- Holds a round gear drive down on a base plate, and carries its plug. 30 a year.
- Datum: drive axis, x along it from the middle of the piece, y across, z up.
- Drive barrel: 42 mm, lowered in from above. Its underside has M3 threads at x = ±17 and a 4 mm dowel hole at x = 0.
- Base plate: z = -32. M4 threads at (±6, 25); M4 screws come up at (±7.5, -12); 4 mm pins stand 5.5 high at (±18, 22).
- Plug hood: lies against y = -28. Two M3 studs at x = ±16.65, z = -18. Solder cups reach y = -24.8 over a 21 mm width; their wires turn up behind them on 5 mm bends.
- Half the drives are mirror images, with x reversed; one piece must serve both.
- Room: x within ±26.
- Load: 105 N across the axis, 48 mm from the middle; 0.53 N m about it.

Serving both hands settles the form: everything is symmetrical about x = 0. The block is 44 mm long and milled from 6061, because 30 a year would not repay a casting pattern.

A round saddle fits the barrel. The block stops at z = -10, below the axis, so the barrel drops in from above. Two M3 screws from below draw it down. Pushed up, the barrel pivots on the saddle's far end, 70 mm from the load; the screw 39 mm from that end then holds 105 x 70 / 39 = 188 N. A 4 mm dowel between the screws stops the barrel turning.

On the base, two pins place the block. On the side away from the plug two M4 screws go down through it. On the plug side the barrel and plug are in the way, so two come up into blind threads.

Behind the plug a pocket 11 mm deep leaves 7.8 mm past the solder cups for the wires to turn. It is open at the top, where they leave.

The part in FreeCAD (millimetres):

```python
"""Cradle. Alike at both ends, so that it serves either hand."""

import math
import FreeCAD as App
import Part
from FreeCAD import Vector

LEAD_IN = 0.4  # chamfer on bores, spigots and shaft ends
SLIP = 0.03
PRESS = 0.02  # interference of a pressed spigot or pin
PITCH = {2: 0.4, 2.5: 0.45, 3: 0.5, 4: 0.7, 5: 0.8, 6: 1}
TAP_DRILL = {2: 1.6, 2.5: 2.05, 3: 2.5, 4: 3.3, 5: 4.2, 6: 5}
CLEAR = {2: 2.2, 2.5: 2.9, 3: 3.4, 4: 4.5, 5: 5.5, 6: 6.6}
COUNTERBORE = {3: 6, 4: 7.5, 5: 9.5}
POINT = 0.3  # length of a 118 degree drill's point, in diameters
REAM_STOCK, REAM_RUNOUT = 0.2, 1
DOWEL_D = 4
AXIS_H = 32
CRADLE_L = 44
CRADLE_RIM = 30
CRADLE_SIDE = -28
CRADLE_TOP = -10
CRADLE_TOP_SCREWS = [(-6, 25), (6, 25)]
CRADLE_SINK, CRADLE_TAP = 4, 8.5
CRADLE_LOW_SCREWS = [(-7.5, -12), (7.5, -12)]
CRADLE_DOWELS, CRADLE_DOWEL_H = [(-18, 22), (18, 22)], 6.5
SADDLE_SCREWS, SADDLE_SINK, SADDLE_DOWEL_H = [(-17, 0), (17, 0)], 5.5, 7.5  # they draw the housing down into the saddle, on a dowel between them
CRADLE_END_HOLE, CRADLE_END_HOLE_D = (24, -17), 3
CRADLE_END_HOLE_DEEP = 6
PLUG_POCKET_L, PLUG_POCKET_H, PLUG_POCKET_W, PLUG_POCKET_DEEP, PLUG_POCKET_R = 27, 20, -14, 11, 3.5  # 7.8 free behind the solder cups; the hood closes it
PLUG_W = -18
PLUG_TAP = 7.5
PLUG_SCREWS = 33.3
HOUSING_D = 42


def polar(r, angle):
    return r * math.cos(math.radians(angle)), r * math.sin(math.radians(angle))


def circle_of(r, count, start=0):
    return [polar(r, start + k * 360 / count) for k in range(count)]


def facing(at, way=(0, 0, 1)):
    """A place on a face whose outward normal is way."""
    return Vector(*at), Vector(*way)


def on(points, z, way=1):
    """Places on the level face at z, which looks up (1) or down (-1)."""
    return [facing((x, y, z), (0, 0, way)) for x, y in points]


def bore(place, d, depth):
    at, way = place
    return [Part.makeCylinder(d / 2, depth, at, way * -1)]


def drilled(place, d, depth):
    at, way = place
    point = Part.makeCone(d / 2, 0, POINT * d, at - way * depth, way * -1)
    return bore(place, d, depth) + [point]


def under_tap(d, depth):
    return depth + 2 * PITCH[d]


def under_reamer(d):
    return round(d - REAM_STOCK, 1)


def tapped(place, d, depth):
    return drilled(place, TAP_DRILL[d], under_tap(d, depth)) + bore(place, d, depth)


def reamed(place, d, depth):
    return (drilled(place, under_reamer(d), depth + REAM_RUNOUT)
            + bore(place, d, depth)
            + countersunk(place, d + 2 * LEAD_IN))


def countersunk(place, d):
    at, way = place
    return [Part.makeCone(d / 2, 0, d / 2, at, way * -1)]


CRADLE_END_HOLES = [facing((end * CRADLE_L / 2, *CRADLE_END_HOLE), (end, 0, 0)) for end in (1, -1)]
JACK_POSTS = circle_of(PLUG_SCREWS / 2, 2)


def cradle_block():
    block = Part.makeBox(CRADLE_L, CRADLE_RIM - CRADLE_SIDE, CRADLE_TOP + AXIS_H,
                         Vector(-CRADLE_L / 2, CRADLE_SIDE, -AXIS_H))
    housing = Part.makeCylinder(HOUSING_D / 2, CRADLE_L + 2,
                                Vector(-CRADLE_L / 2 - 1, 0, 0), Vector(1, 0, 0))
    return block.cut(housing)


def plug_pocket():
    pocket = Part.makeBox(PLUG_POCKET_L, PLUG_POCKET_DEEP, PLUG_POCKET_H,
                          Vector(-PLUG_POCKET_L / 2, CRADLE_SIDE, PLUG_POCKET_W - PLUG_POCKET_H / 2))
    corners = [e for e in pocket.Edges if e.BoundBox.YLength > PLUG_POCKET_DEEP / 2
               and e.BoundBox.XLength < 1 and e.BoundBox.ZLength < 1]
    return pocket.makeFillet(PLUG_POCKET_R, corners)


cradle = cradle_block()
cradle = cradle.cut(plug_pocket())  # behind the plug

holes = []
for x, _ in JACK_POSTS:
    holes += tapped(facing((x, CRADLE_SIDE, PLUG_W), (0, -1, 0)), 3, PLUG_TAP)
for place in CRADLE_END_HOLES:
    holes += drilled(place, CRADLE_END_HOLE_D, CRADLE_END_HOLE_DEEP)
for place in on(SADDLE_SCREWS, -AXIS_H, -1):
    holes += bore(place, CLEAR[3], AXIS_H)
    holes += bore(place, COUNTERBORE[3], SADDLE_SINK)
saddle_dowel = facing((0, 0, 1 - HOUSING_D / 2))
holes += reamed(saddle_dowel, DOWEL_D - PRESS, SADDLE_DOWEL_H + 1)
holes += countersunk(saddle_dowel, DOWEL_D - PRESS + 2 * (LEAD_IN + 1))
for place in on(CRADLE_TOP_SCREWS, CRADLE_TOP):
    holes += bore(place, CLEAR[4], AXIS_H)
    holes += bore(place, COUNTERBORE[4], CRADLE_SINK)
for place in on(CRADLE_LOW_SCREWS, -AXIS_H, -1):
    holes += tapped(place, 4, CRADLE_TAP)
for place in on(CRADLE_DOWELS, -AXIS_H, -1):
    holes += reamed(place, DOWEL_D + SLIP, CRADLE_DOWEL_H)

for hole in holes:
    cradle = cradle.cut(hole)

result = cradle.removeSplitter()
Part.show(result)
```
